This open-topped case carries the cells of a field instrument and is swapped by hand, without tools. Measure x from the bay's plug toward its mouth, y from the bay's middle and z from the rails it slides on. It holds a 400 g cell block, 132.5 × 79 × 20 mm with 1.5 mm edge radii, and a socket 4.5 × 20 × 7 mm (x, y, z) with its front at x = 0, its middle at y = −1 and its foot at z = 15. A flat 2 mm lid closes the top, below a ceiling at z = 26. Side guides 83.8 mm apart end at x = 114. The mouth is cut in a wall from x = 138.5 to 140.7; it spans y = −42.3 to 42.3 up to z = 25.8, and a notch widens it to y = −46.6 up to z = 10.6. 8,000 a year.

The case must slide freely, hold the socket still and lock itself in. I mould it in flame-retardant PC-ABS, which is tough and springy enough for a latch in one piece with the case. Walls are 1.8 mm with 0.7 degree draft, and about 0.2 mm is left at each guide.

The latch is a tongue 2 mm thick, 10 mm high and 30 mm long, lying in the notch beyond the guides. Its hook catches behind the mouth's wall by 1.2 mm, 18 mm from the root. Snapping in strains it by 3 × 2 × 1.2/(2 × 18²) = 1.1 %. The tongue runs on past the wall, so a finger can press its end.

A notch in the end wall takes the socket, which is glued in. The glue takes the push of the plug: the notch's foot alone gives it 20 × 1.8 = 36 mm², so even 30 N shears it by only 0.8 MPa. A 1.5 mm rib behind it keeps the socket off the cells. The rib stands free on the floor, and about 3 N at the socket's height would bend it 0.3 mm, onto the cells, so it can't take the push itself.

The part in CadQuery (millimetres):

```python
"""Battery case. The brief's x, y and z start at (-62, 7, 11) here; the axes point the same way."""

import cadquery as cq

TRIPOD_Y = 6
PACK_X, PACK_Y, PACK_Z, PACK_LID = (-62, 79), (-35, 49), (11, 36.5), 2
PLUG_Z = 26
SOCKET_NOTCH = 10.2
LATCH_ROOT = 58
LATCH_END = 88
LATCH_Y = -39.3
LATCH_H = 10
WALL = 1.8


def block(x0, x1, y0, y1, start, end, r=0, draft=1):
    """A rectangle with corner radius r, extruded from start to end; it narrows from start by the draft."""
    outline = cq.Sketch().rect(x1 - x0, y1 - y0)
    if r:
        outline = outline.vertices().fillet(r).reset()
    return (
        cq.Workplane("XY", origin=((x0 + x1) / 2, (y0 + y1) / 2, start))
        .placeSketch(outline)
        .extrude(end - start, taper=draft)
    )


top, y = PACK_Z[1] - PACK_LID, LATCH_Y
floor = PACK_Z[0] + WALL

case = block(*PACK_X, *PACK_Y, top, PACK_Z[0], r=3, draft=0.7)
cavity = block(
    PACK_X[0] + WALL, PACK_X[1] - WALL, PACK_Y[0] + WALL, PACK_Y[1] - WALL,
    top, floor, r=1.2, draft=0.7,
).faces("<Z").edges().fillet(0.9)
case = case.cut(cavity)

notch = block(PACK_X[0] - 1, PACK_X[0] + 3, TRIPOD_Y - SOCKET_NOTCH, TRIPOD_Y + SOCKET_NOTCH, top, PLUG_Z)
case = case.cut(notch)

# keeps the socket off the cells; the glue in the notch takes the plug's push
rib = block(PACK_X[0] + 4.6, PACK_X[0] + 6.15, TRIPOD_Y - 11, TRIPOD_Y + 11, floor, top - 1, draft=0.6)
case = case.union(rib)

# the latch: a root on the wall, an arm along it and a hook on the arm
latch_top = PACK_Z[0] + LATCH_H
root = (
    cq.Workplane("XY", origin=(0, 0, latch_top))
    .polyline([
        (LATCH_ROOT - 4, PACK_Y[0] + 1),
        (LATCH_ROOT - 2.4, y),
        (LATCH_ROOT, y),
        (LATCH_ROOT, PACK_Y[0] + 1),
    ])
    .close()
    .extrude(-LATCH_H, taper=0.6)
)
arm = block(LATCH_ROOT - 1.5, LATCH_END, y, y + 2, latch_top, PACK_Z[0], draft=0.6)
hook = (
    cq.Workplane("XY", origin=(0, 0, latch_top))
    .polyline([
        (71 - 4.4 / 1.5, y + 1),  # the ramp runs on into the arm
        (75.4, y - 1.5),
        (76.2, y - 1.5),
        (76.2, y + 1),
    ])
    .close()
    .extrude(-LATCH_H, taper=0.6)
)
latch = root.union(arm).union(hook)

result = case.union(latch)
```
